In a servo motor's aluminium front bell, the bearing's seat loosens as it warms. This part must hold the bearing's outer ring against its shoulder so that it neither shifts nor creeps.

- Bearing: outer ring 42 mm across. Its shield and inner ring must not be touched.
- The ring's rear face stands 0.2 proud of the bell's hub.
- The hub has four M3 threads on a 50 mm circle, every 90°.
- Clamping force: about 3 kN in all, hot or cold.
- Behind the ring's face there are 5 mm to the stator's resin, fastener heads included.
- The motor housing's bore round it is 77 mm.
- A 23 mm shaft collar turns in the middle.
- 5,000 a year, in dry air inside the motor.

A flat ring does the job. Four M3 screws at 0.5 N m give 4 × 0.5 / (0.2 × 0.003) = 3.3 kN. The bearing stands 0.2 proud, so that force goes into its outer ring and not into the hub.

The bore is 37, so the plate bears on the outermost 2.5 mm of the ring and clears shield, inner ring and collar. The outside is 62, which leaves 4.3 of metal beyond the 3.4 screw holes.

It is 2.5 thick. With button heads of 1.65 it takes 4.15 of the 5 mm, and 0.85 stays free in front of the resin. The force acts outside the ring's edge and bends the plate, so the steel is S355, not a soft sheet.

Holes and outlines are stamped in one stroke, which keeps them true to each other. The part is tumbled, so no burr lies under the clamped face, and zinc plated.

The part in CadQuery (millimetres):

```python
"""Bearing retainer."""

import cadquery as cq

CLEAR = {2.5: 2.7, 3: 3.4, 4: 4.5}
RIBS = 4
ABUTMENT_D = 37
RETAINER_D = 62
RETAINER_T = 2.5
RETAINER_CIRCLE = 50

retainer = (
    cq.Workplane("XY")
    .circle(RETAINER_D / 2)
    .circle(ABUTMENT_D / 2)
    .extrude(RETAINER_T)
    .faces(">Z")
    .workplane(origin=(0, 0, RETAINER_T))
    .polarArray(RETAINER_CIRCLE / 2, 0, 360, RIBS)
    .hole(CLEAR[3])
)

result = retainer
```
